- A link between the beam of a counter balance and the stirrup that carries its bowl. It lets the bowl hang plumb and swing either way.
- Datum: the beam's end edge, a hard upward ridge 5 mm long in a slot 5 mm wide. The tip that carries it is about 6.5 mm wide and reaches 6.5 mm below the edge.
- Stirrup: a flat eye 2.4 mm thick with a 4.5 mm hole and 2.75 mm of metal above the hole. It bears 37.5 mm below the edge.
- Both ends are hooked on by hand, without tools.
- Load: 12.7 N, of which 10 N lies in the bowl and 2.7 N is the weight of bowl, cradle and stirrup.
- Wear: about 200 weighings a day, dry and dusty.
- Make 2,000 a year.

Hooking on by hand means two open loops, and wear on the edge means a hard skin. The link is 16MnCr5 wire, 2.5 mm thick, bent to an S, case-hardened and oiled.

The wire has 1.25 mm of room on each side in the beam's slot and passes easily through the 4.5 mm eye. Both loops have a centreline radius of 10 mm, which puts the lower bearing point 4 × 10 − 2.5 = 37.5 mm below the edge.

The upper loop covers 290° and leaves a gap of 7.6 mm, enough to pass the 6.5 mm tip. The lower loop covers 305° and leaves 5.1 mm for the eye.

The side of each loop is 10 mm off the line of load: 12.7 × 10 / 1.53 = 83 MPa. The price of the open loops is that the link can also be lifted off the beam.

The part in FreeCAD (millimetres):

```python
"""S-hook."""

import math

import FreeCAD as App
import Part
from FreeCAD import Vector

WIRE_D = 2.5
LOOP_R, UPPER_LOOP, LOWER_LOOP = 10, 290, 305  # the lower loop stays open far enough to take the eye


def s_hook_path():
    """From the upper loop's end; the origin is the end edge."""
    centre = WIRE_D / 2 - LOOP_R

    def on_loop(z, angle):
        a = math.radians(angle)
        return Vector(LOOP_R * math.cos(a), 0, z + LOOP_R * math.sin(a))

    lower = centre - 2 * LOOP_R
    middle = Vector(0, 0, centre - LOOP_R)
    upper_arc = Part.Arc(on_loop(centre, UPPER_LOOP - 90), on_loop(centre, UPPER_LOOP / 2 - 90), middle)
    lower_arc = Part.Arc(middle, on_loop(lower, 90 + LOWER_LOOP / 2), on_loop(lower, 90 + LOWER_LOOP))
    return Part.Wire([upper_arc.toShape(), lower_arc.toShape()])


path = s_hook_path()
d = WIRE_D

start = path.Edges[0]
profile = Part.Wire(
    Part.makeCircle(d / 2, start.valueAt(start.FirstParameter), start.tangentAt(start.FirstParameter))
)
result = path.makePipeShell([profile], True, False, 1)
Part.show(result)
```
